The flap closes a small bin for spent bobbin cases, each 22.5 across and 11.2 long. The operator should see how full it is and open it with one finger.

Origin: the hinge pin's axis, 4 mm in diameter. x points into the bin, y up; z runs along the pin. The side walls' inner faces are at z −7.5 and 56.5, and the bin's floor is at y −62.5. The opening reaches from the floor to the pin. The flap must fall shut by itself and open to about 95 degrees.

A 10 N magnetic catch inside the wall at z 56.5 holds a steel strike glued to the flap's inner face at x −6, y −37.

With the flap shut, nothing may stand more than 25 mm in front of the pin. Order: 800 a year.

The contents must be visible, so the flap is clear acrylic, 2 mm thick, laser cut and bent hot. That needs no mould.

The pane lies 8 mm in front of the pin, so its weight swings it back against the bin. Two ears, 12 high, are bent inward and carry 4.3 mm holes. The flap is 63 wide, with 0.5 mm to each wall, and ends 0.5 mm above the floor.

The pull tab is cut from the pane itself and bent outward, 26 wide and 12 long. It leaves an opening 8 high below it. With the gap at the floor that is 8.5 mm, too low for an 11.2 mm case to slip through.

The tab sits 53 mm below the pin and the catch 37, so opening takes about 10 × 37/53 = 7 N.

CAD program (FreeCAD, mm):

```python
"""Flap. About its hinge pin. The pin lies behind the pane, so that the flap falls shut."""

import math

import FreeCAD as App
import Part
from FreeCAD import Vector

FLAP_X = -8
FLAP_T = 2
FLAP_R = 2
FLAP_W = (-7, 56)
FLAP_FOOT = -62
EAR = 12
TAB_W, TAB_UP, TAB_L = (12, 38), 8, 12  # the flap's pull tab
HINGE_D = 4


def block(x, y, z):
    return Part.makeBox(abs(x[1] - x[0]), abs(y[1] - y[0]), abs(z[1] - z[0]), Vector(min(x), min(y), min(z)))


def rounded(corners):
    """A right-angled polygon from (x, y, corner radius), as a face in XY."""
    points = [Vector(x, y, 0) for x, y, r in corners]
    bends = []
    for i, (x, y, r) in enumerate(corners):
        p = points[i]
        u = (points[i - 1] - p).normalize()
        v = (points[(i + 1) % len(points)] - p).normalize()
        middle = p + (u + v) * (r * (1 - math.sqrt(0.5)))
        bends.append((p + u * r, middle, p + v * r))
    edges = []
    for i, (start, middle, end) in enumerate(bends):
        edges.append(Part.LineSegment(bends[i - 1][2], start).toShape())
        if corners[i][2]:
            edges.append(Part.Arc(start, middle, end).toShape())
    return Part.Face(Part.Wire(edges))


(w0, w1), x, t, r = FLAP_W, FLAP_X, FLAP_T, FLAP_R
bend, tip, tab = r + t, EAR / 2, FLAP_FOOT + TAB_UP

ears = rounded([(tip, w0, 0), (x, w0, bend), (x, w1, bend), (tip, w1, 0), (tip, w1 - t, 0), (x + t, w1 - t, r), (x + t, w0 + t, r), (tip, w0 + t, 0)])
ears.rotate(Vector(0, 0, 0), Vector(1, 0, 0), 90)
ears.translate(Vector(0, tip, 0))
flap = ears.extrude(Vector(0, -2 * tip, 0))
flap = flap.fuse(block((x, x + t), (-tip - t, -tip), (w0 + bend, w1 - bend)))
flap = flap.fuse(block((x, x + t), (FLAP_FOOT, -tip - t), FLAP_W))
flap = flap.cut(block((x, x + t), (FLAP_FOOT, tab + bend + 1), (TAB_W[0] - t, TAB_W[1] + t)))

pull = rounded([(x, tab + bend + 1, 0), (x, tab + t, r), (x - TAB_L, tab + t, 0), (x - TAB_L, tab, 0), (x + t, tab, bend), (x + t, tab + bend + 1, 0)])
pull.translate(Vector(0, 0, TAB_W[0]))
flap = flap.fuse(pull.extrude(Vector(0, 0, TAB_W[1] - TAB_W[0])))
flap = flap.cut(Part.makeCylinder((HINGE_D + 0.3) / 2, w1 - w0, Vector(0, 0, w0)))

result = flap.removeSplitter()
Part.show(result)
```
